A 9 g servo needs a seat that fixes it to a flat plate and gives its axis a second pivot opposite the shaft. From the shaft's axis and the servo's bottom (z = 0), the body reaches 5.9 mm one way and 16.3 mm the other; it is 11.8 to 12.2 mm wide. The ear on the long side has its underside at z 17 and its hole 19 mm from the axis, for a 2 by 8 mm screw. The plate is 2 mm thick and lies 21.5 mm from the axis. Its two countersunk holes for 2.2 by 6.5 mm screws are at z 3.9, 5 mm to each side. One plate has a recess 17.8 mm wide from z -3.2 to 17.2. An M2 pivot screw enters on the shaft's line from below, where a swinging arm passes at z -3.4. The joint carries 50 N across the axis and 0.18 N m about it, indoors. We need 400 a year.

The seat is an L: an end wall under the servo's bottom and a foot along its long side.

The end wall is 3 mm thick, which leaves 0.4 mm to the swinging arm and takes a 3 mm long threaded insert for the pivot screw. Two cheeks 3 mm high form a pocket 12.4 mm wide, enough for the widest servo, with a chamfered mouth.

The foot is 5.2 mm thick and fills the gap between servo and plate, so a press passes straight through it into the servo's body. It ends at z 17, where the ear lies on it, and the ear screw runs into a pilot hole 6.6 mm deep. The plate's screws enter the foot 4.5 mm and stay 0.7 mm short of the servo.

It is printed solid in PLA on its end wall, with the pocket open upward. The twist about the shaft then acts within the layers of the end wall and the foot. Only the cheeks are bent across theirs: the servo's corners, some 20 mm apart, press them with 0.18 / 0.020 = 9 N. At 2.5 mm up, and borne by 3 mm of a cheek's length, that makes about 7 MPa at its root, where printed PLA bears some 20 MPa between layers.

The model, in CadQuery:

```python
"""Servo holder. End wall, two cheeks and a foot, in the servo's own coordinates."""

import cadquery as cq

LEAD_IN = 0.3
SMALL_SCREW = (2, 8, 3.8, 1.66)
HOLDER_SCREW = (2.2, 6.5, 4.4, 1.1)
PILOT = {1.4: 1.1, 1.7: 1.35, 2: 1.6, 2.2: 1.75}
TIP_ROOM = 0.6  # of a pilot hole, beyond its screw
SERVO_L = 22.2
SERVO_W = 11.8
SERVO_NEAR = SERVO_W / 2
SERVO_FAR = SERVO_L - SERVO_NEAR
SERVO_MID = SERVO_L / 2 - SERVO_NEAR
TOWER_TOP = 26.6
EAR_Z = 17
EAR_T = 2
EAR_PITCH = 27.6
EAR_HOLE_X = SERVO_MID + EAR_PITCH / 2
HOLDER_W, HOLDER_WALL, CHEEK_H = 17.4, 3, 3
FOOT_T = 5.2
POCKET_W = 12.4  # takes a 9 g servo of 11.8 to 12.2
EAR_PILOT = SMALL_SCREW[1] - EAR_T + TIP_ROOM
FOOT_SCREW_PITCH = 10
INSERT_D = 3
END_PLAY = 0.4
ARM_IN = (HOLDER_WALL + TOWER_TOP) / 2 + END_PLAY
SERVO_BASE = HOLDER_WALL + END_PLAY - ARM_IN  # servo's bottom, along the axis from midway between the swinging arm and its twin at the shaft
CELL = 7.9
FOOT_SCREW_AT = -CELL  # plate's holes, along the axis from the same middle

foot_face = SERVO_FAR + FOOT_T
holder = (
    cq.Workplane("XZ")
    .polyline([(-SERVO_NEAR, -HOLDER_WALL), (foot_face, -HOLDER_WALL), (foot_face, EAR_Z), (SERVO_FAR, EAR_Z), (SERVO_FAR, CHEEK_H), (-SERVO_NEAR, CHEEK_H)])
    .close()
    .extrude(HOLDER_W / 2, both=True)
    .faces(">X").edges().chamfer(LEAD_IN)
)

half = POCKET_W / 2
pocket = (
    cq.Workplane("YZ")
    .workplane(offset=SERVO_FAR)
    .polyline([(-half, 0), (half, 0), (half, CHEEK_H - 0.5), (half + 0.5, CHEEK_H), (-half - 0.5, CHEEK_H), (-half, CHEEK_H - 0.5)])
    .close()
    .extrude(-SERVO_L)
)

holder = (
    holder.cut(pocket)
    .faces("<Z").workplane(origin=(0, 0, -HOLDER_WALL))
    .cskHole(INSERT_D, INSERT_D + 2 * LEAD_IN, 90, depth=HOLDER_WALL)
    .faces(">Z").workplane(origin=(EAR_HOLE_X, 0, EAR_Z))
    .hole(PILOT[SMALL_SCREW[0]], EAR_PILOT)
    .faces(">X").workplane(origin=(foot_face, 0, FOOT_SCREW_AT - SERVO_BASE))
    .rarray(FOOT_SCREW_PITCH, 1, 2, 1)
    .hole(PILOT[HOLDER_SCREW[0]], FOOT_T)
)

result = holder
```
